- Protects the front foot of a drone's landing skid where the leg bends and touches the ground.
- Leg: 22 mm aluminium tube, bent through 62.3 degrees on a 44 mm centre-line radius, straight beyond both ends of the bend.
- Two 4.5 mm holes cross the tube square to the plane of the bend, each 14 mm beyond an end of the bend. The lower bolt also holds the skid tube inside the leg.
- The tube's centre must ride 14 mm above the ground, level with the rear pad.
- Worst landing: 490 N on one foot, on stones or concrete.
- Mud, pesticide and daily hosing.
- 8,000 feet a year, left and right.

A sleeve cannot be pushed over a bend, so the shoe is split in the plane of the bend. Each half is symmetrical about the middle of the bend, so the same piece fits either side of either foot, and one mould makes all 16,000.

I mould it in PA6-GF30, which wears in place of the tube and can be renewed with two bolts. The outside is 28 mm across: 14 mm of ride height less the tube's 11 mm radius leaves a 3 mm wall. The 490 N goes straight through that wall into the tube, so the shoe hardly bends.

The ends reach 22 mm past the bend, which puts 8 mm of shoe beyond each bolt's centre. Round bosses, 10 mm across, rise 0.5 mm above the curved outside and give bolt head and nut a flat seat. The bolts run sideways, so heads and nuts stay clear of the ground.

The model, in FreeCAD:

```python
"""Foot shoe."""

import math
import FreeCAD as App
import Part
from FreeCAD import Vector

CLEAR = {2: 2.4, 2.5: 2.9, 3: 3.4, 4: 4.5}  # clearance holes by thread
LEG_D = 22
SKID_X = 236
SKID_Z = 14
FRONT_LEG, FRONT_BEND = [(188, 289, 180), (212, 311, 124), (SKID_X, 252, SKID_Z), (SKID_X, 186, SKID_Z)], 44
SHOE_END = 22
O, X, Z = Vector(0, 0, 0), Vector(1, 0, 0), Vector(0, 0, 1)


def lean(depth, draft):
    return abs(depth) * math.tan(math.radians(draft))


def pegs(spots, d, root, tip, draft=0.6):
    """Drafted bosses: d across at the tip."""
    return [Part.makeCone(d / 2 + lean(tip - root, draft), d / 2, tip - root, p + Z * root) for p in spots]


def rods(spots, d, z0, z1):
    return [Part.makeCylinder(d / 2, z1 - z0, p + Z * z0) for p in spots]


def foot_angle():
    """Half the angle of the front leg's lower bend."""
    knee, corner, end = [Vector(*p) for p in FRONT_LEG[1:]]
    return math.degrees((corner - knee).getAngle(end - corner)) / 2


FOOT_ANGLE = foot_angle()
SHOE_BOLTS = [App.Rotation(Z, s * FOOT_ANGLE).multVec(Vector(FRONT_BEND, s * (SHOE_END - 8), 0)) for s in (1, -1)]


def shoe_form(d, end):
    """The upper half of a bent rod, with a straight end on each side of the bend."""
    r = d / 2
    inner, top, outer = Vector(FRONT_BEND - r, 0, 0), Vector(FRONT_BEND, 0, r), Vector(FRONT_BEND + r, 0, 0)
    arc = Part.Arc(outer, top, inner).toShape()
    base = Part.LineSegment(inner, outer).toShape()
    profile = Part.Face(Part.Wire([arc, base]))
    bend = profile.rotated(O, Z, -FOOT_ANGLE).revolve(O, Z, 2 * FOOT_ANGLE)
    ends = [profile.extrude(Vector(0, s * end, 0)).rotated(O, Z, s * FOOT_ANGLE) for s in (1, -1)]
    return bend.multiFuse(ends).removeSplitter()


shoe = shoe_form(2 * SKID_Z, SHOE_END + 2)
shoe = shoe.multiFuse(pegs(SHOE_BOLTS, 10, 5, SKID_Z + 0.5, 5))
shoe = shoe.cut(shoe_form(LEG_D, SHOE_END + 3))
for s in (1, -1):
    waste = Part.makeBox(60, 60, 20, Vector(-30, -30, -20))
    turn = App.Placement(O, App.Rotation(Z, s * FOOT_ANGLE))
    waste.Placement = turn * App.Placement(Vector(FRONT_BEND, s * SHOE_END, 0), App.Rotation(X, s * 94))
    shoe = shoe.cut(waste)
for rod in rods(SHOE_BOLTS, CLEAR[4], 0, 20):
    shoe = shoe.cut(rod)

result = shoe.removeSplitter()
Part.show(result)
```
